Inside a gas cabinet, a horizontal partition must keep the gas space below, under up to 200 Pa of suction, apart from electrics in room air above. Datum: mid-width, the cabinet's front, the partition's underside.

Edges: the side walls are 554 mm apart. The front panel's back lies at 14 mm, but a 30 mm strip along each wall reaches back to 25 mm. The walls' rear returns start at 282 mm. The rear cover's inner face is at 285 mm and carries a sponge strip 4.5 mm thick, 5 to 15 mm up.

Above stands an exhaust hood, 400 mm wide, from 45 to 245 mm back, with a 106 mm outlet. Below, the gas chamber's roof has a 360 × 40 mm slot centred 69 mm back, and a filter's joint lies 170 mm right, 180 mm back.

An open-topped electrics box seals from below: 388 mm wide, centred 36 mm left, from 200 mm back. Its wires go up, the 230 V mains cable among them. Indoors, 300 a year.

The partition must be tight at every edge, yet let exhaust air and wires through in separate places. It is 1.5 mm DC01 sheet, laser cut, welded to walls and front panel, and powder coated with the shell. Full suction loads it with only 200 Pa × 0.15 m² = 30 N.

The sheet fills the 554 mm between the walls. In front it narrows to 494 mm to pass between the two strips and reach the panel. The rear edge turns up into a 15 mm lip at 282 mm. That leaves 3 mm to the cover, so the 4.5 mm sponge is squeezed by a third. The lip is only 550 mm long, to clear the bends of the walls' returns, which leaves a hole of about 2 × 3.5 mm at each rear corner. The front panel's sides fold back 496 mm apart, which leaves a slit of about 1 × 7 mm at each front corner too. The seams along the walls and the front panel therefore run on through all four corners and fill them with weld, before the coating.

Two openings lead into the hood. The 360 × 40 mm slot matches the chamber's and has 1.6 times the area of the 106 mm outlet, so it does not throttle the flow. A 40 mm hole draws air from directly over the filter's joint.

The wires rise through a 360 × 24 mm opening behind the hood. It lies wholly inside the electrics box, so it joins room air to room air. Its bare laser-cut edge could chafe the mains cable, so slotted nylon edging for 1.5 mm sheet is pushed on all round, after the coating and before the wiring. The edging's legs are no deeper than 3 mm, as the hood stands only 5 mm away.

The part in build123d (millimetres):

```python
"""Deck. Welded to walls and fascia. Below it the whole cabinet is under suction; above it and in the control box the electrics stand in room air."""

import math
from build123d import *

WIDTH = 560
DEPTH = 285
SHEET = 3
THIN_SHEET = 2
DUCT_SHEET = 1.5
BEND_R = 2
REBATE_W, REBATE_Y = 30, 22  # strips that carry the door seal and the fascia
FASCIA_Y = 12
FASCIA_BACK = FASCIA_Y + THIN_SHEET
DRAW_SLOT, DRAW_Y = (360, 40), 69  # in the gas chamber's roof and the deck: 1.6 times the area of the hood's outlet
BAY_DRAW_D, BAY_DRAW_AT = 40, (170, 180)  # draws on the space behind the gas chamber, over the filter's joint
DECK_LIP = 15
DECK_BACK = DEPTH - SHEET
WIRE_WAY = (360, 24)  # gets slotted nylon edging all round, its legs no deeper than 3
WIRE_WAY_Y = 262
PANEL_X = -36
PANEL_Y = 200
CUT = Mode.SUBTRACT


def folded(plane, thickness, radius, *points):
    """Section of a sheet with square bends, from the corners of its middle line."""
    line = [Vector(p) for p in points]
    normals = [(b - a).normalized().rotate(Axis.Z, 90) * thickness / 2 for a, b in zip(line, line[1:])]
    shifts = [normals[0], *(a + b for a, b in zip(normals, normals[1:])), normals[-1]]
    with BuildSketch(plane) as section:
        Polygon(*(p - s for p, s in zip(line, shifts)), *[p + s for p, s in zip(line, shifts)][::-1], align=None)
        for corner, a, b in zip(line[1:], normals, normals[1:]):
            inward = (a + b) * math.copysign(1, a.cross(b).Z)
            fillet(section.vertices().sort_by_distance(corner - inward)[0], radius + thickness)
            fillet(section.vertices().sort_by_distance(corner + inward)[0], radius)
    return section.sketch


half, side, bend = DUCT_SHEET / 2, WIDTH / 2 - SHEET, BEND_R + DUCT_SHEET
with BuildPart() as deck:
    with BuildSketch():
        for width, start in ((2 * side, REBATE_Y + SHEET), (2 * (side - REBATE_W), FASCIA_BACK)):
            with Locations((0, start)):
                Rectangle(width, DECK_BACK - bend - start, align=(Align.CENTER, Align.MIN))
    extrude(amount=DUCT_SHEET)
    extrude(folded(Plane.YZ, DUCT_SHEET, BEND_R, (PANEL_Y, half), (DECK_BACK - half, half), (DECK_BACK - half, DECK_LIP)), side - BEND_R, both=True)  # clears the bends of the walls' returns; weld fills the corners
    with BuildSketch():
        with Locations((0, DRAW_Y)):
            RectangleRounded(*DRAW_SLOT, 5)
        with Locations(BAY_DRAW_AT):
            Circle(BAY_DRAW_D / 2)
        with Locations((PANEL_X, WIRE_WAY_Y)):
            RectangleRounded(*WIRE_WAY, 5)
    extrude(amount=DUCT_SHEET, mode=CUT)

result = deck.part
```
